- Outer ring at the lower end of a surgical camera head. It holds the front glass and lets cooling air in.
- Datum: lower face of the lamps' round heat sink.
- Heat sink: 100 mm across, 24 mm high. It is solid for the first 8 mm up, with air slots between fins above that. Only a notch for the lamps' lead, 6 mm wide and 2.5 mm deep, runs down the whole rim at 10°. Three M3 threads in its rim, 4 mm up, at 30°, 150° and 270°. It should pass heat to the ring.
- Glass: window 99 × 2 mm with a 1 mm filter bonded on top; the filter's upper face lies 16 mm below the datum. The lamps need at least 88 mm of clear opening.
- Head shell above: 108 mm across, lower edge 19 mm up. The ring should look like its continuation.
- The glass must not be able to fall onto the patient. Wiped with disinfectant.
- 100 a year.

Glass that hangs over a patient should rest on metal and not on glue alone. The ring therefore has an inward lip, 3 mm thick, under the window. Its 90.2 mm opening leaves 4.4 mm of support all round and still clears the lamps.

The rest follows from the heat sink. Aluminium 6061 turned from tube gives a 100.2 mm bore that closes on the sink with a film of thermal paste, so the ring helps to cool the lamps. Outside it is 108 mm, in line with the shell, which makes the wall 3.9 mm: enough for countersunk M3 heads.

The ring ends 15 mm above the datum, 4 mm short of the shell. Six vents, 5 mm high and about 31 mm wide inside, start 8 mm up, exactly where the air slots between the fins begin. A disc cutter makes each in one plunge. The three screws sit between vents, in the sink's solid base.

The vent at 0° opens onto the notch for the lamps' lead. Left open, the notch would let disinfectant wiped into the vent run down to the lamps and the glass. Leaving out that vent would not stop it, since the notch also opens into the 4 mm gap under the shell. The notch is therefore filled with neutral-cure silicone sealant round the lead, over the full 8 mm of the solid base. The sealant is struck off flush with the rim and cures before the ring goes on, so the bore slides over it and the thermal paste closes on it as on the rest of the rim. Whoever changes the lamps must cut this seal out and renew it.

A 1.5 mm chamfer breaks the lower outer edge.

CAD program (build123d, mm):

```python
"""Light bezel."""

import math
from functools import cache
from build123d import *

HEAD_D = 108
BEZEL_Z = (-150, -113)
SINK_D = 100
BEZEL_VENTS, BEZEL_VENT_Z, BEZEL_VENT_CUT = 6, (-120, -115), (40, 60)  # each is the bite of a disc: its diameter, and the radius of its centre
BEZEL_LIP = 3
BEZEL_SCREW_Z = -124
BEZEL_SCREW_TURNS = (30, 150, 270)
CLEAR = {2: 2.4, 3: 3.4, 4: 4.5, 5: 5.5, 6: 6.6, 8: 9, 10: 11}
UP = (0, 0, 1)
UNDER = (Align.CENTER, Align.CENTER, Align.MAX)


def sin(degrees):
    return math.sin(math.radians(degrees))


def cos(degrees):
    return math.cos(math.radians(degrees))


def facing(point, way, across=None):
    """A place whose z points the given way: out of a hole, or from a screw's shank to its head."""
    return Plane(origin=point, z_dir=way, x_dir=across).location


def turned(profile):
    """A polygon (r, z) as the half section to revolve about Z."""
    with BuildSketch(Plane.XZ) as section:
        with BuildLine():
            Polyline(*profile, close=True)
        make_face()
    return section.sketch


def drill(diameter, depth):
    """A plain hole at each current location."""
    Cylinder(diameter / 2, depth, align=UNDER, mode=Mode.SUBTRACT)


def countersink(size, depth):
    """A clearance hole for an ISO 10642 screw at each current location."""
    drill(CLEAR[size], depth)
    Cone(CLEAR[size] / 2, 1.12 * size, 1.12 * size - CLEAR[size] / 2, align=UNDER, mode=Mode.SUBTRACT)


def radial(radius, turn, z):
    """A place on a cylinder's wall, facing out."""
    return facing((radius * cos(turn), radius * sin(turn), z), (cos(turn), sin(turn), 0), UP)


@cache
def make_light_bezel():
    """Straight, as wide as the head. The heat sink's lower face, the datum, lies on z = -128; z points up."""
    (low, high), r, bore = BEZEL_Z, HEAD_D / 2, SINK_D / 2 + 0.1
    with BuildPart() as bezel:
        revolve(turned([(bore - 5, low), (r - 1.5, low), (r, low + 1.5), (r, high - 0.5), (r - 0.5, high), (bore + 0.5, high), (bore, high - 0.5),
                        (bore, low + BEZEL_LIP), (bore - 5, low + BEZEL_LIP)]), Axis.Z)
        with BuildSketch(Plane.XY.offset(BEZEL_VENT_Z[0])):
            with PolarLocations(BEZEL_VENT_CUT[1], BEZEL_VENTS):  # the first opens onto the lead's notch, which is sealed flush before the bezel goes on
                Circle(BEZEL_VENT_CUT[0] / 2)
        extrude(amount=BEZEL_VENT_Z[1] - BEZEL_VENT_Z[0], mode=Mode.SUBTRACT)
        with Locations(*[radial(r, turn, BEZEL_SCREW_Z) for turn in BEZEL_SCREW_TURNS]):
            countersink(3, 5)
    return bezel.part


result = make_light_bezel()
```
